Please design the removable back of a lab cabinet's electrics bay. It must let warm air out and carry the sockets. Datum: centreline and bench, seen from behind, in mm.

- The cabinet's back is 508 wide, with a 22 wide return down each side and 464 clear between them. Floor top is at 11.5, roof underside at 680.
- M3 threads in the returns: 241 each side, at 30, 240, 450 and 660 up.
- A foam strip, 3 thick and squeezed to 2, seals the top edge under the roof.
- Mains inlet: body 27.1 × 47.1 high, 150 left, 90 up, with M3 screws 20 either side.
- Round sockets: M22 at 110 right and M16 at 160 right, both 90 up.
- Earth stud: M4, 100 left, 130 up.
- Free depth inside the returns' outer face: 45.5 to the bay's front wall below 120 up; 15 above that, where the power supply, control board and cable glands stand.

The welded cabinet may be slightly out of true. Yearly need: 300.

A flat sheet this tall would drum and bow between its screws, so top and bottom are folded inwards by 15 mm. The material is 1.5 mm DC01, laser cut and bent.

The folded part is 462 mm wide and drops between the returns with 1 mm a side. The panel itself is 500 mm wide and laps over them, where the eight screws sit. Their holes are 4 mm for M3, which takes up error in the welded body.

The upper flange ends 2 mm under the roof and carries the foam strip at its fitted thickness. The lower one clears the floor by 1 mm.

Air passes through two fields of fifteen slots, 55 × 3 mm, centred 260 and 490 mm up. Two heights let cool air in below and warm air out above. The inlet's cutout is 27.5 × 47.5 mm, and the sockets' holes are 0.2 mm over their threads.

The part in build123d (millimetres):

```python
"""Rear cover. Its flanges stiffen the free edges; the upper one carries a seal against the roof.

Drawn in its place: the returns' outer face is at x = 201, and x points out of the back; y runs to the right from the centreline, seen from behind; z runs up from the bench.
"""

import math
from build123d import *

WIDTH, DEPTH, TOP, FOOT_H, LEAN = 508, 381, 683, 10, 7
REAR = 201
T = 1.5
THIN = 1
THICK = 2
ROOF_T = 3
REAR_FLANGE = 22
BULKHEAD_X = 154
COVER_FLANGE = 15
TAPE_FITTED = 2
LINTEL_Z = 418
DOOR_T = 26
KNUCKLE = 7
TRAY_Z = 76
CASE_H = 130
FIT = 0.3
M3_CLEAR = 3.4
FLOOR_Z = FOOT_H + T
CEILING = TOP - ROOF_T
COS = math.cos(math.radians(LEAN))
FRAME_X = DOOR_T + KNUCKLE
FRONT_X = REAR - DEPTH - FRAME_X / COS
BACK = REAR + T
COVER_W = WIDTH - 2 * REAR_FLANGE - 2
CASE_Z = TRAY_Z + T + FOOT_H
LID_Z = CASE_Z + CASE_H + THIN
X, Y, Z = Vector(1, 0, 0), Vector(0, 1, 0), Vector(0, 0, 1)


def place(origin, way, along=None):
    return Location(Plane(origin, x_dir=along, z_dir=way))


def moved(places, rise=0, frame=Location(), flip=False):
    """The same places in another frame, raised along their own axes and perhaps turned over."""
    return [frame * p * Pos(0, 0, rise) * Rot(180 * flip, 0, 0) for p in places]


def grid(xs, ys, z=0, way=Z):
    return [place((x, y, z), way, X) for x in xs for y in ys]


def both(size):
    return -size / 2, size / 2


FRONT = Pos(FRONT_X, 0, FOOT_H) * Rot(0, LEAN, 0)
CASE = Pos(0, 0, CASE_Z)
LID = Pos(0, 0, LID_Z)
INLET, LENS_SOCKET, USB_SOCKET = (place((BACK, y, 90), X, Y) for y in (-150, 160, 110))
EARTHS = {  # a stud for each end of each earth lead; host: its frame, its thickness, places
    "Bulkhead": (Location(), T, [place((BULKHEAD_X + T, y, 160), X, -Z) for y in (-190, -165, -140, -115)]),
    "Rear cover": (Location(), T, [place((REAR, -100, 130), -X, -Z)]),
    "UV case": (CASE, T, [place((108, y, T), Z, Y) for y in (-70, 90)]),
    "Top frame": (LID, THIN, [place((113, 155, -THIN), -Z, -X)]),
    "Front frame": (FRONT, T, [place((FRAME_X + T, 190, LINTEL_Z + 12), X, -Z)]),
    "Door liner": (FRONT, THICK, [place((DOOR_T, 170, 385), X, -Z)]),
}
COVER_SCREWS = [place((REAR, y, z), X) for y in both(WIDTH - 26) for z in range(30, 661, 210)]
INLET_HOLES = grid(both(40), [0])


def bent(plane, points, t, length):
    """Sheet whose middle follows the points, with an inside radius of its thickness."""
    with BuildPart() as sheet:
        with BuildSketch(plane):
            with BuildLine():
                FilletPolyline(*points, radius=1.5 * t)
            trace(line_width=t)
        extrude(amount=length / 2, both=True)
    return sheet.part


def channel(plane, width, height, t, length):
    side = (width - t) / 2
    return bent(plane, [(-side, height), (-side, t / 2), (side, t / 2), (side, height)], t, length)


def drills(places, d, reach=4):
    return [p * Solid.make_cylinder(d / 2, 2 * reach, Plane.XY.offset(-reach)) for p in places]


def stud_holes(host):
    return drills(EARTHS[host][2], 4)


def slab(size, t, r):
    with BuildPart() as plate:
        with BuildSketch():
            RectangleRounded(*size, r)
        extrude(amount=t)
    return plate.part


low, high = FLOOR_Z + 1, CEILING - TAPE_FITTED
with BuildPart() as cover:
    add(channel(Plane((BACK, 0, (low + high) / 2), x_dir=Z, z_dir=-Y), high - low, COVER_FLANGE, T, COVER_W))
    add(place((REAR, 0, (low + high) / 2), X, Y) * slab((WIDTH - 8, high - low - 6 * T), T, 3))
    with BuildSketch(Plane.YZ.offset(REAR)):
        with Locations((0, 260), (0, 490)), GridLocations(70, 12, 5, 3):
            SlotOverall(55, 3)
        with Locations((INLET.position.Y, INLET.position.Z)):
            RectangleRounded(27.5, 47.5, 1)
    extrude(amount=T, mode=Mode.SUBTRACT)
    add(drills(COVER_SCREWS, M3_CLEAR + 2 * FIT) + drills(moved(INLET_HOLES, frame=INLET), M3_CLEAR) + drills([LENS_SOCKET], 16.2) + drills([USB_SOCKET], 22.2) + stud_holes("Rear cover"), mode=Mode.SUBTRACT)

result = cover.part
```
